Between the two steel lugs of a seat's knee hinge there is an open gap that fingers could enter, and one cover a year is needed to close it and tie the lugs together. The lugs' rounded edges have a radius of 30.7 mm about the hinge axis and their outer faces are 46 mm apart; the cover must start behind the axis, pass over the top and end at the upper edge of the leg panel, 46 mm in front of the axis and 24 mm below it. The seat's ribs swing past on both sides, 25.3 mm from the middle, and the only load is a hand's pressure.

This is a skin, so 0.8 mm DC01 is enough. It rolls easily and welds to the steel lugs.

The strip lies on the lugs' edges, which makes its outside radius 31.5 mm. It starts with a short flat of about 10 mm behind the hinge, wraps about 150 degrees over the top, and runs straight for about 40 mm to the leg panel's edge.

At 47 mm wide it stands 0.5 mm over each lug, which gives the weld a small step to fill. It still keeps 1.8 mm from the seat's ribs on each side. The blank is a plain laser-cut rectangle, rolled and then painted with the base after welding.

The part in build123d (millimetres):

```python
"""Knee tongue. x runs to the rear, y up and z across from the middle; the hinge axis is at KNEE, 342 above the origin."""

from math import asin, atan2, cos, degrees, dist, hypot, radians, sin
from build123d import *

KNEE = (0, 342)
LEG_ANGLE = 77
SKIN = 0.8
LEG_TOP = (-46, 318)
TONGUE_HALF = 23.5
TONGUE_R = 31.5


def polar(radius, angle, about=(0, 0)):
    return about[0] + radius * cos(radians(angle)), about[1] + radius * sin(radians(angle))


def heading(a, b):
    return degrees(atan2(b[1] - a[1], b[0] - a[0]))


def to_world(point, origin, angle):
    return polar(hypot(*point), angle + heading((0, 0), point), origin)


def run(a, b):
    """The straight from circle a to circle b. A circle is (x, y, r), passed anticlockwise, or clockwise if r < 0."""
    side = heading(a, b) + degrees(asin((a[2] - b[2]) / dist(a[:2], b[:2]))) - 90
    return polar(a[2], side, a), polar(b[2], side, b)


def straights(circles, closed=True):
    circles = [(*c, 0)[:3] for c in circles]
    return [run(a, b) for a, b in zip(circles, circles[1:] + circles[:closed])]


def course(circles, closed=True):
    """A wire of straights and arcs round the circles."""
    lines, edges = straights(circles, closed), []
    for (start, end), following in zip(lines, lines[1:] + (lines[:1] if closed else [None])):
        edges.append(Edge.make_line(start, end))
        if following and dist(end, following[0]) > 1e-6:
            edges.append(Edge.make_tangent_arc(end, Vector(end) - Vector(start), following[0]))
    return Wire(edges)


def formed(circles, thickness, start, end, within=None, plane=Plane.XY):
    """Sheet bent along a course and lying to its left, from start to end across; its edges are cut square along a body."""
    path = plane.offset(start) * course(circles, closed=False)
    faces = [Face.extrude(edge, plane.z_dir * (end - start)) for edge in path.edges()]
    skin = Shell(faces if within is None else [part for face in faces if (kept := face & within) for part in kept.faces()])
    first = min(skin.faces(), key=lambda face: face.distance_to(faces[0].center()))
    left = plane.z_dir.cross(path.tangent_at(0))
    return Solid.thicken(skin, thickness if first.normal_at().dot(left) > 0 else -thickness)


def leg(along, before):
    return to_world((along, before), LEG_TOP, LEG_ANGLE)


rear = polar(-8, 90, polar(TONGUE_R, 0, KNEE))
with BuildPart() as tongue:
    add(formed([(rear[0] + 0.5, rear[1]), (*KNEE, TONGUE_R), leg(1, 0)], SKIN, -TONGUE_HALF, TONGUE_HALF))

result = tongue.part
```
